- The part closes the rod end of a hydraulic cylinder and joins its oil to two gas accumulators. The unit balances a robot's shoulder.
- On the cylinder axis, from the rear: a barrel with a 75 mm spigot that enters 12 mm and is 76 mm thick behind; then a bronze guide for the 36 mm rod, 54 mm outside, with a 60 mm collar that the oil pushes forward.
- Four M12 tie rods pass on an 80 mm square.
- The accumulators are 72 mm thick, have M16×1.5 necks and point back along the barrel.
- A filling coupling, a pressure gauge and a bursting disc, all M10×1, must be reached from the front.
- A sheet cover round the accumulators is carried by this part.
- Pressure: up to 250 bar, pulsating.
- Needed: 1,500 a year.

I want every oil way inside one block, because pipes at 250 bar would add joints that can leak. Continuous-cast ductile iron bar is dense, and a plain block of 110 × 226 × 40 mm needs only facing, boring and drilling.

The accumulators stand 76 mm either side of the axis: 38 for the barrel, 36 for themselves and 2 of air. That sets the 226 mm width. From each end a 9 mm passage runs 92 mm inward, under the accumulator's neck, into the 60.5 mm oil room. Its mouth is tapped M10×1 for a plug. The three front ports drop into the same passages.

The central bore steps from 75 to 60.5 to 54 mm. The last step catches the rod guide's collar, so pressure seats the guide instead of driving it out. Pressure on the area between barrel and rod, 25 × π/4 × (75² − 36²) = 85 kN, goes to the four tie rods through 13.5 mm holes. Two M6 threads in each end carry the cover.

The model, in FreeCAD:

```python
"""Balancer head. The cylinder axis is z and points forward, to the rod; the origin is the cylinder's rear pivot, 400 behind the block."""

import math
import FreeCAD as App
import Part
from FreeCAD import Vector

# yaw, pitch and roll that turn +z to each way
WAYS = {"+Y": App.Rotation(0, 0, -90), "-Y": App.Rotation(0, 0, 90),
        "+Z": App.Rotation(90, 0, 0), "-Z": App.Rotation(90, 0, 180)}


def corners(length, width):
    return [(u * length / 2, v * width / 2) for u, v in ((1, 1), (-1, 1), (-1, -1), (1, -1))]


BARREL_D = 75
BARREL_TO = 412
ROD_GUIDE_D = 54
GUIDE_SHOULDER = 430
BLOCK_SIZE = (110, 226, 40)
BLOCK_FROM = 400
TIE_SPOTS = corners(80, 80)
FLASK_SPOTS = [(0, 76), (0, -76)]
BURST_SPOT = (0, 52)  # the bursting disc opens the oil passage to the front if the cylinder is overfilled
HOOD_SPOTS = [-38, 38]


def spin(section, way, origin):
    """Revolves (radius, height) points about an axis that starts at origin and looks along way."""
    points = [Vector(r, 0, h) for r, h in section]
    solid = Part.Face(Part.makePolygon(points + points[:1])).revolve(Vector(0, 0, 0), Vector(0, 0, 1), 360)
    solid.Placement = App.Placement(origin, WAYS[way])
    return solid


def seat(z, d, height, lead):
    """A round machined bore that goes to the rear from its floor at z; lead is its lead-in."""
    r = d / 2
    return spin([(0, 0), (r, 0), (r, height - lead), (r + lead + 0.5, height + 0.5), (0, height + 0.5)],
                "-Z", Vector(0, 0, z))


def hole(way, origin, d, depth, tap=0, pitch=0):
    """A hole that goes down from a face that looks along way. With tap, d is the thread and tap its length."""
    r, core = d / 2, (d - pitch) / 2
    step = [(r, -tap), (core, -tap)] if tap else []
    return spin([(0, 1), (r, 1), *step, (core, -depth), (0, -depth - core * math.tan(math.radians(20)))],
                way, origin)


length, width, height = BLOCK_SIZE
block = Part.makeBox(length, width, height, Vector(-length / 2, -width / 2, BLOCK_FROM))

cuts = [
    # barrel seat
    seat(BARREL_TO, BARREL_D, BARREL_TO - BLOCK_FROM, 1),
    # oil room
    seat(GUIDE_SHOULDER, ROD_GUIDE_D + 6.5, GUIDE_SHOULDER - BARREL_TO, 0.5),
    # rod guide
    seat(BLOCK_FROM + 41, ROD_GUIDE_D, BLOCK_FROM + 41 - GUIDE_SHOULDER, 0.5),
]

# tie bolts
for x, y in TIE_SPOTS:
    cuts.append(hole("-Z", Vector(x, y, BLOCK_FROM), 13.5, 41))

# accumulator ports
for x, y in FLASK_SPOTS:
    cuts.append(hole("-Z", Vector(x, y, BLOCK_FROM), 16, 22, 14.5, 1.5))

# gauge, filling and relief ports
for x, y in [*FLASK_SPOTS, BURST_SPOT]:
    cuts.append(hole("+Z", Vector(x, y, BLOCK_FROM + height), 10, 20, 11, 1))

for way, side in (("+Y", 1), ("-Y", -1)):
    # oil passage
    cuts.append(hole(way, Vector(0, side * width / 2, BLOCK_FROM + 19), 10, 92, 12, 1))
    # cover screws
    for x in HOOD_SPOTS:
        cuts.append(hole(way, Vector(x, side * width / 2, BLOCK_FROM + 19), 6, 15, 12, 1))

result = block.cut(cuts)
Part.show(result)
```
